Wires lie in an open channel along one of a camera gimbal's arms. Cover them against rain and snagging, so that they can still be reached for repair.

The origin is in the plane of the arm's flat open side, which faces up, 9 mm above the point where the gimbal's roll and tilt axes cross. The arm is 12 mm wide. Its centreline runs from (10.5, 98) to (32, 98), then to (60, 44), then to (60, 10.5), with its corners rounded to 6 mm. The 6 mm channel follows it, but shifted by 1.5 mm toward +x and 1.5 mm toward -y, which leaves a 4.5 mm wall on one side of each end leg. Two M2 threads are ready at (26, 101.75) and (56.25, 26).

Round joints cover both ends of the arm. At this level one reaches out to x = 21.7 and the other to y = 21.7. Their end caps, 1.5 mm thick, lie just beside the arm, below y = 92 and beyond x = 66, and reach out to 22.25.

The cover carries no load beyond handling. One per aircraft, 120 a year.

Nothing loads this cover but fingers, so it is a 1 mm sheet of 6061, laser-cut and anodised. Thinner sheet would save little, since the whole strip is only 12 mm wide.

Its outline repeats the arm's, knees included, so no edge stands out to catch a strap or a wire. It starts 22.5 mm from each joint's axis. That leaves 0.8 mm to the round joints and 0.25 mm to the edges of their caps, and the lid lifts off without touching either of them. But the 0.8 mm is also a slit over the channel at each end, and left open it would let rain in on the wires. So each slit is closed with a 12 mm bead of neutral-cure silicone once the lid is on; neither joint moves against the arm, and the bead can be cut away for repair.

Two 2.4 mm holes match the arm's M2 threads. They lie near the ends and over the arm's thick wall, clear of the channel. Two screws are enough to place and hold a flat strip, and removing them and the two beads opens the full run of wires between the joints.

CAD program (CadQuery, mm):

```python
"""Roll arm lid."""

import cadquery as cq

CLEAR = {2: 2.4, 2.5: 2.9, 3: 3.4, 4: 4.5}
TILT_Y, TILT_Z = -34, 201  # the camera hangs ahead of the pan axis, and balances the roll joint and the arms behind it
PAN_Z, ROLL_Y, TILT_X = 345, TILT_Y + 138, 66  # the rear rims of the three joints
JOINT_L = 46
CUP_H = 12
SMALL_BEARING = (8, 16, 5)
SMALL_BEARING_Z = (12, 24)
SMALL_WAVE_GAP = 0.7
TONGUE_T = 4.5
LID_T = 1
LID_START = 22.5  # leaves a slit of 0.8 to each round joint, closed with a bead of neutral-cure silicone once the lid is on
LID_SCREW = 26
PAN_KNEE, ROLL_KNEE = (36, 44), (32, 44)  # where each cranked arm leaves its straight legs
SMALL_TUBE_TOP = SMALL_BEARING_Z[1] + SMALL_BEARING[2]
BELL_FLOOR = (SMALL_TUBE_TOP + SMALL_WAVE_GAP, JOINT_L - CUP_H)
CRANKS = {"pan": (ROLL_Y - CUP_H, PAN_Z - BELL_FLOOR[1] - TILT_Z, *PAN_KNEE), "roll": (TILT_X - CUP_H, ROLL_Y - TILT_Y - BELL_FLOOR[1], *ROLL_KNEE)}


def crank_line(kind, start, shift=0):
    x, y, kx, ky = CRANKS[kind]
    x, y = x + CUP_H / 2 + shift, y - CUP_H / 2 - shift
    return [(start, y), (kx + shift, y), (x, ky - shift), (x, start)]


def band(line, width, radius, thickness):
    """A strip along a line of three legs, with round knees."""
    points = [cq.Vector(*p) for p in line]
    normals = [(b - a).normalized().cross(cq.Vector(0, 0, 1)) for a, b in zip(points, points[1:])]
    mitres = [normals[0], *((a + b) * (1 / (1 + a.dot(b))) for a, b in zip(normals, normals[1:])), normals[-1]]
    left, right = ([(p + m * (s * width / 2)).toTuple()[:2] for p, m in zip(points, mitres)] for s in (1, -1))
    return (
        cq.Workplane("XY")
        .polyline(left + right[::-1])
        .close()
        .extrude(thickness)
        .edges("|Z and (not (<X or <Y))")
        .fillet(radius)
    )


def lid_screws(kind):
    x, y, _, _ = CRANKS[kind]
    return [(LID_SCREW, y - TONGUE_T / 2), (x + TONGUE_T / 2, LID_SCREW)]


kind = "roll"

lid = (
    band(crank_line(kind, LID_START), CUP_H, 6, LID_T)
    .faces(">Z")
    .workplane(origin=(0, 0, 0))
    .pushPoints(lid_screws(kind))
    .hole(CLEAR[2])
)

result = lid
```
